This piece carries one motor at the tip of a drone's arm. Datum: the rotor's axis, x outward along the arm, in mm.

The motor stands on top, on four M4 screws on a 32 circle, at 45° to the arm. Its shaft and a 12 mm clip turn up to 3.2 below its foot. The foot has four 10 mm openings, 19 from the axis, in line with x and y, for air and, at (19, 0), the leads.

Below are two tube clamps, 34 wide and 6 thick, at x −44 and −60, with M3 screws at y ±13.5. Two M3 posts stand at (30, ±24.5). An M3 screw at (−52, 0) must reach down into the tube to clock it. A skirt's tabs, 8 × 0.5, come up at (−12, ±25.75).

Thrust is 52 N up and torque 1.05 N m. 400 a year.

Everything here is a hole pattern in one plane, so it is a flat laser-cut plate. The load case is the motor's 52 N pulling up, 44 mm beyond the nearer clamp's screws. The plate is 36 mm wide there, less two 3.4 mm holes. At 2 mm thick that gives roughly 120 MPa, low for 7075-T6.

It is 58 mm wide under the motor and narrows to 36 mm over the clamps. An 18 mm hole clears the shaft's clip by 3 mm all round. Four 10 mm holes continue the motor's own openings, so air and leads go straight through.

The clocking hole is tapped M3, so the screw stays in the plate while its tip enters the tube. The skirt's tabs stand in 9 × 1.5 mm slots. The plate is tumbled and anodised.

The model, in OpenSCAD:

```openscad
// Mount plate. Carries the motor, above the arm's tip.

$fn = 96;

CLAMP_W = 34;
CLAMP_BOLT = 13.5;
M3_CLEAR = 3.4;
M4_CLEAR = 4.5;
MOUNT_T = 2;
MOUNT_W = 58;
MOUNT_NOSE = 41;
MOUNT_CLAMPS = [-44, -60];
MOUNT_POST = [30, 24.5];
MOUNT_BORE = 18;
MOUNT_LOCATOR = (MOUNT_CLAMPS[0] + MOUNT_CLAMPS[1]) / 2;
SKIRT_T = 0.5;
SKIRT_R = 26;
SKIRT_BACK = -30;
SKIRT_TAB = 8;
SKIRT_TAB_X = -12;
MOTOR_BOLT_R = 16;
VENT_R = 19;
VENT_D = 10;
SIGNS = [-1, 1];
MOUNT_POSTS = [for (s = SIGNS) [MOUNT_POST[0], s * MOUNT_POST[1]]];
MOUNT_CLAMP_BOLTS = [for (x = MOUNT_CLAMPS, s = SIGNS) [x, s * CLAMP_BOLT]];

module slot(length, width) {
    hull()
        for (s = SIGNS)
            translate([s * (length - width) / 2, 0])
                circle(d = width);
}

// Rounds every corner, the inner ones first
module fillet(r) {
    offset(r = r) offset(delta = -r)
        offset(r = -r) offset(delta = r)
            children();
}

module mount_outline() {
    half = MOUNT_W / 2;
    tail = MOUNT_CLAMPS[1] - 5;
    side = [
        [MOUNT_POST[0] + 3.5, half],
        [SKIRT_BACK, half],
        [MOUNT_CLAMPS[0], CLAMP_W / 2 + 1],
        [tail, CLAMP_W / 2 + 1]
    ];

    // The nose is an arc between the two front corners
    rise = MOUNT_NOSE - side[0][0];
    nose_r = (half * half + rise * rise) / (2 * rise);
    nose_a = asin(half / nose_r);
    steps = 48;
    nose = [
        for (i = [1 : steps - 1])
            let (a = nose_a * (2 * i / steps - 1))
                [MOUNT_NOSE - nose_r + nose_r * cos(a), nose_r * sin(a)]
    ];

    difference() {
        fillet(3)
            polygon(concat(
                side,
                [for (i = [len(side) - 1 : -1 : 0]) [side[i][0], -side[i][1]]],
                nose
            ));
        for (p = concat(MOUNT_POSTS, MOUNT_CLAMP_BOLTS))
            translate(p)
                circle(d = M3_CLEAR);
        for (s = SIGNS)
            translate([SKIRT_TAB_X, s * (SKIRT_R - SKIRT_T / 2)])
                slot(SKIRT_TAB + 1, 1.5);
    }
}

linear_extrude(height = MOUNT_T)
    difference() {
        mount_outline();
        circle(d = MOUNT_BORE);
        translate([MOUNT_LOCATOR, 0])
            circle(d = 3); // M3
        for (a = [45 : 90 : 315])
            rotate(a)
                translate([MOTOR_BOLT_R, 0])
                    circle(d = M4_CLEAR);
        for (a = [0 : 90 : 270])
            rotate(a)
                translate([VENT_R, 0])
                    circle(d = VENT_D);
    }
```
